Seals the lid of a cast pocket in which a robot's circuit boards sit.

Coordinates in mm: x ahead of the robot's main axis, z above its mounting face.
- The pocket's rim follows a line drawn taut round seven discs (x, z, radius): (43, 624, 22), (52, 498, 24), (100, 445, 24), (184, 445, 24), (280, 494, 24), (330, 565, 22), (192, 625, 22).
- The rim is 16 wide inward from that line and milled flat.
- Eight M6 screws, equally spaced along the middle of the rim, one of them at (43, 638).
- The lid is 3 mm steel with the same outline.
- IP67: daily washing, die spray, 50 °C. Opened for battery changes.
- 1,000 a year.

Water at this joint would reach live boards, so I use the whole rim: the gasket is 16 wide everywhere and follows the lid's edge. That makes it 331 × 226 overall.

The gasket is soft closed-cell NBR sponge, 2 mm thick. Of a solid NBR sheet, 1 mm thick, a squeeze of about a tenth, 0.1 mm, would be enough on a milled face. But the screws are about 109 mm apart, and that is too far for the 3 mm lid. Rubber keeps its volume, and a sheet 16 wide and 1 thick, held by friction, can hardly bulge. With half its width over its thickness, 8, its modulus of 2.5 MPa becomes about 4/3 × 2.5 × (1 + 8²) = 217 MPa, or 3,470 N per mm of rim for each mm of squeeze. On that, a strip of lid as wide as the rim presses only within 2.36 × (4 × 210,000 × 36 / 3,470)^¼ = 23 mm of a screw, and lifts beyond. So with a solid sheet the joint would miss IP67 midway between screws. Even 16 screws, with 27 mm from each to midway, would not surely close it.

I ask the lid's designer for a steel sleeve in each screw hole, 10 across, 6.6 in bore and 1 high. The sleeves stop the lid 1 mm off the rim, with the sponge at half its thickness. It then presses with about 0.1 MPa, ten times the pressure of 1 m of water. That is 1.6 N per mm of rim, and bows the lid 1.6 × 109⁴ / (384 × 210,000 × 36) = 0.08 mm, out of 1 mm of squeeze, so the eight screws can stay. A thicker solid sheet would creep out sideways under the screws. NBR also stands the oily die spray.

The sleeves leave 3 mm of sponge on either side, so the seal runs unbroken inside and outside each screw. Their holes are cut to 9.5 and grip them, so that none drops out while the gasket is put on the upright rim. The piece is cut in one stroke on a steel-rule die. In one piece it has no joints at the corners, and it can be lifted off whole for a battery change. The sponge takes a set, so a new one must go in each time.

The model, in FreeCAD, has the sponge as it is cut, before the lid squeezes it, and without the sleeves:

```python
"""Board cover gasket, drawn flat: y here is the height z of the pocket's rim, and z is the gasket's thickness."""

import math
import FreeCAD as App
import Part
from FreeCAD import Vector

SPONGE = 2  # soft closed-cell NBR sheet, as cut; the lid squeezes it to half
SLEEVE_HOLE = 9.5  # grips a steel sleeve, 10 across and 1 high, that stops the lid


def polar(radius, angle, centre=(0, 0)):
    return (centre[0] + radius * math.cos(math.radians(angle)), centre[1] + radius * math.sin(math.radians(angle)))


def belt(discs, grow=0):
    """Outline drawn taut round discs (u, v, radius), listed anticlockwise."""
    def normal(a, b):
        return math.degrees(math.atan2(b[1] - a[1], b[0] - a[0]) - math.acos((a[2] - b[2]) / math.dist(a[:2], b[:2])))
    arcs = []
    for k, disc in enumerate(discs):
        start = normal(discs[k - 1], disc)
        wrap = (normal(disc, discs[(k + 1) % len(discs)]) - start) % 360
        arcs.append([Vector(*polar(disc[2] + grow, start + wrap * f, disc), 0) for f in (0, 0.5, 1)])
    return through(arcs)


def through(arcs):
    edges = []
    for arc, following in zip(arcs, arcs[1:] + arcs[:1]):
        edges.append(Part.Arc(*arc).toShape())
        edges.append(Part.LineSegment(arc[-1], following[0]).toShape())
    return edges


def round_the_rim(discs, inset, count):
    rim = belt(discs, -inset)
    pitch = sum(edge.Length for edge in rim) / count
    spots, passed = [], 0
    for edge in rim:
        while len(spots) < count and len(spots) * pitch < passed + edge.Length:
            p = edge.valueAt(edge.getParameterByLength(len(spots) * pitch - passed))
            spots.append((round(p.x, 1), round(p.y, 1)))
        passed += edge.Length
    return spots


def plate(outline, thickness, holes=(), windows=()):
    """A flat piece on z = 0. holes: (spots, diameter)."""
    up = Vector(0, 0, thickness)
    part = Part.Face(Part.Wire(outline)).extrude(up)
    for window in windows:
        part = part.cut(Part.Face(Part.Wire(window)).extrude(up))
    for spots, d in holes:
        for x, y in spots:
            part = part.cut(Part.makeCylinder(d / 2, thickness + 2, Vector(x, y, -1)))
    return part


POCKET = [(43, 624, 22), (52, 498, 24), (100, 445, 24), (184, 445, 24), (280, 494, 24), (330, 565, 22), (192, 625, 22)]
POCKET_WALL = 16
POCKET_SCREWS = round_the_rim(POCKET, POCKET_WALL / 2, 8)

result = plate(belt(POCKET), SPONGE, [(POCKET_SCREWS, SLEEVE_HOLE)], [belt(POCKET, -POCKET_WALL)])
Part.show(result)
```
